Design the right upper arm of a humanoid robot, one a year. The datum is the shoulder roll axis, which runs fore and aft; the arm hangs down from it.

At the top it straddles a shoulder block 34 mm thick. The front bearing is 30 x 7 mm and the rear one 24 x 6 mm, with the roll gear unit in front, held by six M3 on a 38 mm circle. The roll motor, 32 mm in diameter, lies parallel to that axis 95.5 mm below it. It hangs in a flanged sleeve whose seat is 32 mm in front of the axis's middle, with four M3 on a 44 mm circle.

The elbow axis runs sideways, 225 mm down. Two bearings, 21 x 5 mm, carry the forearm on the inboard side, and the elbow's gear unit is outboard, held by four M3 on a 30 mm circle. Its motor, also 32 mm with the same sleeve flange, passes through sideways 72.8 mm above the elbow.

The arm swings 90° outward. Held level with its payload it loads the shoulder with 9 N m; the drives peak at 25 N m there and 12 at the elbow.

The arm mirrors the left one, down to the four M4 threads for that arm's shells, 26 mm before and behind the middle, 52 and 131 mm down. The right arm wears no shells.

The two motors lie at right angles, so the arm changes shape on its way down. It is one milling in 7075-T6, which keeps both axes true to each other.

The upper half is a fork with a 35 mm slot, giving the shoulder block 0.5 mm of air on each side. Each cheek is 12 mm thick at the axis. Both seats are bored from the front, and the smaller rear bearing goes in through the front seat up to a lip.

Lower down, the prongs widen to rings of 28 mm radius round a 35 mm bore for the roll motor. The bore runs on through the rear prong, and the space between the prongs opens to 44 mm.

Under the rings the prongs join in a blade 22 mm thick and 54 mm deep, which leaves 9.5 mm on each side of the elbow motor's opening. At the elbow, the same 22 mm sets the two small bearings 9 mm apart, so that they can carry the overhung forearm.

CAD program (CadQuery, mm):

```python
"""Right upper arm."""

import math
import cadquery as cq

UPPER_ARM = 225
PITCH = {3: 0.5}
BEARINGS = {"6801": dict(D=21, b=5, lip=18.5), "6901": dict(D=24, b=6, lip=21), "6903": dict(D=30, b=7, lip=26.5)}
LEAD, EDGE = 0.5, 0.3  # lead-in chamfer of seats, spigots and shaft ends; chamfer of bought rings
PRESS = 0.01  # interference of the bearing rings that nothing clamps; their seats are bored or turned to 0.005
T2 = dict(pitch=2.5, big=54)
SPIGOT = 1.5
FLOOR = 7
FOOT_SCREW = 16
G17 = dict(cup_l=20, foot_pcd=38, foot_m=3, foot_n=6, near=BEARINGS["6903"], far=BEARINGS["6901"])
G14 = dict(cup_l=17.5, foot_pcd=30, foot_m=3, foot_n=4, near=BEARINGS["6801"])
GAP = 0.5
# cheek: the wall that holds the bearing; tongue: its width in a fork; lip: what is left of the wall under a pair of bearings
ARM_ROLL = dict(cheek=12, tongue=34)
ARM = dict(cheek=22, lip=1.5)
M32 = dict(way=35, flange_pcd=44)


def belt_centres(kind, small, length):
    """The centres are those that a stock length gives."""
    spare = length - (kind["big"] + small) * kind["pitch"] / 2
    step = (kind["big"] - small) * kind["pitch"] / math.pi
    return round((spare + math.sqrt(spare ** 2 - 2 * step ** 2)) / 4, 1)


SHOULDER_BELT, ELBOW_BELT = belt_centres(T2, 24, 290), belt_centres(T2, 24, 245)
FORK_LEAD = (1, 4)  # the tips of a fork open by so much over this length
ARM_FORK = ARM_ROLL["tongue"] / 2 + GAP + ARM_ROLL["cheek"]
ARM_W, ARM_NECK, RING_R = ARM["cheek"] / 2, 15, 28
RING_FACE = ARM_FORK + G17["cup_l"] - G14["cup_l"]
ARM_POSTS = [(y, z) for y in (-26, 26) for z in (-52, -131)]


def both_sides(half):
    """An outline that is symmetric about its second axis, from its right half."""
    return [*half, *((-u, v) for u, v in reversed(half))]


def make_left_upper_arm():
    """A fork with a ring in each prong for the roll motor. The origin is on the roll axis."""
    ring, motor, inner = -SHOULDER_BELT, ELBOW_BELT - UPPER_ARM, ARM_ROLL["tongue"] / 2 + GAP

    front = (
        cq.Workplane("XZ", origin=(0, RING_FACE, 0))
        .polyline(both_sides([(ARM_NECK, 0), (ARM_NECK, ring), (ARM_W, ring), (ARM_W, -UPPER_ARM - 22)]))
        .close()
        .extrude(2 * RING_FACE)
        .moveTo(0, 0).circle(24).extrude(2 * RING_FACE)
        .moveTo(0, ring).circle(RING_R).extrude(2 * RING_FACE)
        .edges("|Y")
        .filter(lambda e: abs(e.Center().x) < ARM_NECK + 1 and e.Center().z > -UPPER_ARM)
        .fillet(5.5)
    )

    side = (
        cq.Workplane("YZ", origin=(-30, 0, 0))
        .polyline(
            both_sides([(inner, 25 - FORK_LEAD[1]), (inner + FORK_LEAD[0], 25), (ARM_FORK, 25), (ARM_FORK, -36),
                        (RING_FACE, -60), (RING_FACE, -124), (27, -146), (27, -180), (20, -UPPER_ARM)])
            + [(-inner, -36), (-22, -60), (-22, -118), (22, -118), (22, -60), (inner, -36)]
        )
        .close()
        .extrude(60)
    )
    for r, heights in ((20, (-36, -60)), (30, (-124, -146)), (40, (-180,)), (5.5, (-118,))):
        side = side.edges("|X").filter(lambda e: round(e.Center().z) in heights).fillet(r)
    side = side.union(cq.Workplane("YZ", origin=(-30, 0, -UPPER_ARM)).circle(20).extrude(60))
    arm = front.intersect(side)

    # Bearing seats of the roll shaft, bored in line from the gear's side, and the holes for its housing
    near, far = G17["near"], G17["far"]
    cheek = cq.Workplane("XZ", origin=(0, -ARM_FORK, 0))
    other = cq.Workplane("XZ", origin=(0, inner, 0))
    arm = (
        arm.copyWorkplane(cheek).hole(near["lip"], ARM_ROLL["cheek"])
        .copyWorkplane(cheek).cskHole(near["D"], near["D"] + 2 * LEAD, 90, depth=SPIGOT + near["b"])
        .copyWorkplane(cheek).polarArray(G17["foot_pcd"] / 2, 0, 360, G17["foot_n"]).hole(G17["foot_m"], ARM_ROLL["cheek"])
        .copyWorkplane(other).hole(far["lip"], ARM_ROLL["cheek"])
        .copyWorkplane(other).cskHole(far["D"] - PRESS, far["D"] - PRESS + 2 * EDGE, 90, depth=far["b"])
    )

    # Rings for the roll motor
    face = cq.Workplane("XZ", origin=(0, -RING_FACE, ring))
    arm = (
        arm.copyWorkplane(face).hole(M32["way"], 2 * RING_FACE)
        .copyWorkplane(face).polarArray(M32["flange_pcd"] / 2, 45, 360, 4).hole(3, 12)
    )

    # Seat of the elbow motor
    face = cq.Workplane("YZ", origin=(ARM_W, 0, motor))
    arm = (
        arm.copyWorkplane(face).hole(M32["way"], 2 * ARM_W)
        .copyWorkplane(face).polarArray(M32["flange_pcd"] / 2, 45, 360, 4)
        .cboreHole(3 - PITCH[3], 3, 8, depth=8 + 2 * PITCH[3])
    )

    # Bearing seat of the elbow shaft and the holes for its gear's housing
    near, m = G14["near"], G14["foot_m"]
    thread = FOOT_SCREW - FLOOR + 1.5
    face = cq.Workplane("YZ", origin=(ARM_W, 0, -UPPER_ARM))
    arm = (
        arm.copyWorkplane(face).hole(near["lip"], ARM["cheek"])
        .copyWorkplane(face).cskHole(near["D"], near["D"] + 2 * LEAD, 90, depth=ARM["cheek"] - ARM["lip"])
        .copyWorkplane(face).polarArray(G14["foot_pcd"] / 2, 45, 360, G14["foot_n"])
        .cboreHole(m - PITCH[m], m, thread, depth=thread + 2 * PITCH[m])
    )

    return (
        arm.copyWorkplane(cq.Workplane("YZ", origin=(ARM_NECK, 0, 0)))
        .pushPoints(ARM_POSTS)
        .hole(4, 2 * ARM_NECK)
    )


result = make_left_upper_arm().mirror("YZ")
```
